A sensor cable 5 mm thick and an earth wire come down a gearbox that rocks slightly on a rubber mount, and this piece must hold them clear of the turning 85 mm hollow shaft. Measured from the shaft's axis, the sensor sits 309 mm up and the stand's top lies 190 mm down, with a free bend needed before it; the gearbox offers two M12 threads in a flat face, 94 mm from the axis and 30 degrees above and below the horizontal on the rear side, round a 152 mm spigot that stands 2 mm proud. Ties are up to 4.8 mm wide, the hall is dusty, and 120 sets are built a year.

Fixing the cables to the gearbox lets them rock with it, so only the free bend below has to flex. The load is small, and a flat plate of 3 mm S235 is enough. It is laser cut, 66 mm wide and 304 mm long, from 64 mm below the axis to 240 mm above.

Two 13.5 mm holes meet the gearbox's threads. An arc of 78 mm radius clears the spigot by 2 mm, so the plate lies flat on the face.

Three pairs of 6 mm holes, 130 mm apart, each pass a tie round the cables. They lie on a line 114 mm from the axis, which keeps the sensor cable about 69 mm from the hollow shaft. The lowest pair is 40 mm below the axis and leaves 150 mm of height for the free bend. Corners are rounded to 8 mm.

CAD program (build123d, mm):

```python
"""Cable stay. Leads the sensor's cable and the stand's bond down the gearbox, clear of the shaft, whose axis is the origin. Here X is the machine's y, toward the rear, and Y is its z, upward."""

from math import cos, radians, sin
from build123d import *

REAR, FRONT = 1, -1  # the sides, along y
SIDES = (REAR, FRONT)
TIE_HOLE, TIE_HOLE_PITCH, TIE_PLATE_T, TIE_PLATE_R = 6, 14, 3, 8  # a tie passes through two holes
STAY_Y, STAY_Z, STAY_TIE_Y, STAY_TIE_Z = (66, 132), (-64, 240), 114, (220, 90, -40)  # a plate on the gearbox's spare flange holes; from the hollow shaft
CLEARANCE = {4: 4.5, 5: 5.5, 6: 6.6, 8: 9, 10: 11, 12: 13.5, 16: 17.5}


def polar(radius, angle):
    return radius * cos(radians(angle)), radius * sin(radians(angle))


OUTPUT_SPIGOT_D = 152
OUTPUT_HOLES = [polar(94, angle) for angle in (30, 90, 135, -30, -90, -135)]
STAY_SCREWS = OUTPUT_HOLES[::3]

with BuildPart() as part:
    with BuildSketch():
        with Locations((STAY_Y[0], STAY_Z[0])):
            RectangleRounded(STAY_Y[1] - STAY_Y[0], STAY_Z[1] - STAY_Z[0], TIE_PLATE_R, align=Align.MIN)
        Circle(OUTPUT_SPIGOT_D / 2 + 2, mode=Mode.SUBTRACT)
        with Locations(*STAY_SCREWS):
            Circle(CLEARANCE[12] / 2, mode=Mode.SUBTRACT)
        with Locations(*[(STAY_TIE_Y + side * TIE_HOLE_PITCH / 2, z) for z in STAY_TIE_Z for side in SIDES]):
            Circle(TIE_HOLE / 2, mode=Mode.SUBTRACT)
    extrude(amount=TIE_PLATE_T)

result = part.part
```
